Please design the node that joins two frame beams, one arm and one leg of a cargo drone. Datum: where the beams' centre lines cross, at 90°; the arm runs outward midway between them.

- Beams: box, 26 x 56 mm inside, ends 48 mm from the datum. Their walls have 5.5 mm holes on the centre line, 9 mm from the end on top, and 9 and 30 mm from it below.
- Arm: a 78 mm square flange, 39 mm out, with a 40 mm spigot 3 mm long and M6 bolts on a 60 mm square. They reach 13 mm past the flange.
- Leg: its flat head lies 39 mm below the datum, with tapped M5 holes 23.8 mm out on the arm's line, and 7.8 mm out, 9 mm to each side.
- Leads in a 28 mm bundle run inward along the arm's axis.

The arm brings up to 460 N m, bending upward. Outdoors, rain. We need 1,200 a year.

Four members and the leads meet here, so I mill a hollow block from 6061-T6 in three set-ups.

The tongues are 25.6 x 55.6 mm, which leaves 0.2 mm all round for epoxy in the beams. They are full height for 21 mm. Only a 12 mm thick shelf runs on to 42 mm, because the second lower screw, 30 mm in, needs metal there.

The arm's moment pulls on two bolts 60 mm from the other two: 460 / 0.06 / 2 = 3.8 kN each. So the pocket leaves columns 19 mm deep round the bolts, with threads 17 mm deep. Elsewhere the side and rear walls are 3 mm. Recesses between the bolts save weight, and leave 2 mm of side wall.

The pocket's two rear corners point at the block's end faces. Rounded at 8.3 mm like the front ones, they would leave only 0.5 mm there, above and below the tongues. So their radius is 14.3 mm, which leaves 3 mm.

The pocket is open at the top, so that the leg's screws are put in from above through the 6 mm floor. A rubber plug, a part of its own, then shuts it against the rain, which would otherwise run along the leads into the frame. I ask the plug's designer to round its rear corners to suit: 14.5 mm where it sits in the pocket, 0.2 mm oversize all round, and 16.8 mm on its lip, which overlaps the rim by 2.5 mm. Bores of 40 mm in front and 34 mm behind take the spigot and pass the leads.

CAD program (CadQuery, mm):

```python
"""Corner."""

import math
import cadquery as cq

ROOT2 = math.sqrt(2)
CLEAR = {3: 3.4, 4: 4.5, 5: 5.5, 6: 6.6, 8: 9}
BEAM_AT = 185
BEAM_L = 274
CORNER, CORNER_WALL, CORNER_FLOOR = 78, 3, 6
TONGUE_W, TONGUE_H, TONGUE_L, TONGUE_LEAD = 25.6, 55.6, 42, 1.5  # epoxy fills the play in the beam and carries the arm's moment
TONGUE_SCREWS = (128, 107)  # from the beam's middle
ROOT_BOLT = 30
ROOT_PILOT = 40
LEG_LEAN = 15
LEG_SLOPE = math.tan(math.radians(LEG_LEAN))
ROOT_BORE = 34
SIDES = (1, -1)


def both_sides(points):
    """A half outline with y >= 0, completed by its mirror image."""
    return [*points, *[(p[0], -p[1], *p[2:]) for p in reversed(points) if p[1]]]


def outline(points):
    """A closed outline; a third number rounds that corner."""
    corners = [p[:2] for p in points]
    sketch = cq.Sketch().polygon([*corners, corners[0]])
    for x, y, r in (p for p in points if len(p) > 2):
        sketch = sketch.vertices(cq.selectors.NearestToPointSelector((x, y, 0))).fillet(r).reset()
    return sketch


def pad(sketch, low, high):
    return cq.Workplane("XY", origin=(0, 0, low)).placeSketch(sketch).extrude(high - low)


def break_edge(start, end, size):
    """The cutter for a 45 degree chamfer along a level edge."""
    start, end = cq.Vector(*start), cq.Vector(*end)
    along = end - start
    return cq.Workplane(cq.Plane(start, (0, 0, 1), along)).polygon(4, 2 * size).extrude(along.Length)


LEG_TOP = CORNER / 2 * LEG_SLOPE * ROOT2  # where the leg's axis leaves the corner's underside
LEG_SCREWS = [(9, 0), (-7, 9), (-7, -9)]
EAR_POCKET, EAR_POCKET_Y = (12, 40, 15), 31  # between the bolts, behind the root's flange


def along_beam(a, n=0, side=1):
    """A point of a corner, a from the beam's middle and n outboard of the beam's centre line."""
    return (a - BEAM_AT + n) / ROOT2, side * (BEAM_AT - a + n) / ROOT2


def corner_pocket():
    """It leaves metal round the root's four bolts; its rear corners are rounded more, to leave a full wall at the block's end faces."""
    w, front, ear = CORNER / 2 - CORNER_WALL, CORNER / 2 - 19, ROOT_BOLT - 7
    return outline(both_sides([(w - 1, ear, 8.3), (front, ear, 3.5), (front, w, 8.3), (-w, w, 14.3)]))


def tongue_edges(top):
    """The leading edges of both tongues, on top or below."""
    a, z = (BEAM_L / 2 - TONGUE_L / 2, TONGUE_H / 2) if top else (BEAM_L / 2 - TONGUE_L, -TONGUE_H / 2)
    return [[(*along_beam(a, n * TONGUE_W / 2, side), z) for n in SIDES] for side in SIDES]


def make_corner():
    half, w = CORNER / 2, TONGUE_W / 2

    def plan(a, lead=0):
        tip = [along_beam(a + lead, w), along_beam(a, w - lead), along_beam(a, lead - w), along_beam(a + lead, -w)] if lead else [along_beam(a, w), along_beam(a, -w)]
        return outline(both_sides([(half, half), (w * ROOT2 - half, half, 10.5), *tip, (-half, half - w * ROOT2, 10.5)]))

    corner = (
        pad(plan(BEAM_L / 2), -half, half)
        .union(pad(plan(BEAM_L / 2 - TONGUE_L / 2), -TONGUE_H / 2, TONGUE_H / 2))
        .union(pad(plan(BEAM_L / 2 - TONGUE_L, TONGUE_LEAD), -TONGUE_H / 2, 12 - TONGUE_H / 2))
    )
    for edge in tongue_edges(True) + tongue_edges(False):
        corner = corner.cut(break_edge(*edge, TONGUE_LEAD))
    corner = corner.cut(pad(corner_pocket(), CORNER_FLOOR - half, half))

    front = cq.Workplane("YZ", origin=(half, 0, 0))
    rear = cq.Workplane("YZ", origin=(-half, 0, 0))
    pilot = front.circle(ROOT_PILOT / 2).extrude(-half)
    bore = rear.circle(ROOT_BORE / 2).extrude(half)
    bolts = front.rarray(2 * ROOT_BOLT, 2 * ROOT_BOLT, 2, 2).circle(6 / 2).extrude(-17)
    ears = (
        front.pushPoints([(s * EAR_POCKET_Y, 0) for s in SIDES])
        .rect(*EAR_POCKET[:2])
        .extrude(-EAR_POCKET[2])
        .edges("|X")
        .fillet(5.5)
    )
    corner = corner.cut(pilot).cut(bore).cut(bolts).cut(ears)

    leg_screws = (
        cq.Workplane("XY", origin=(LEG_TOP, 0, -half))
        .pushPoints(LEG_SCREWS)
        .circle(CLEAR[5] / 2)
        .extrude(CORNER_FLOOR)
    )
    top_screws = (
        cq.Workplane("XY", origin=(0, 0, TONGUE_H / 2))
        .pushPoints([along_beam(TONGUE_SCREWS[0], side=s) for s in SIDES])
        .circle(5 / 2)
        .extrude(-13)
    )
    bottom_screws = (
        cq.Workplane("XY", origin=(0, 0, -TONGUE_H / 2))
        .pushPoints([along_beam(a, side=s) for a in TONGUE_SCREWS for s in SIDES])
        .circle(5 / 2)
        .extrude(12)
    )
    return corner.cut(leg_screws).cut(top_screws).cut(bottom_screws)


result = make_corner()
```
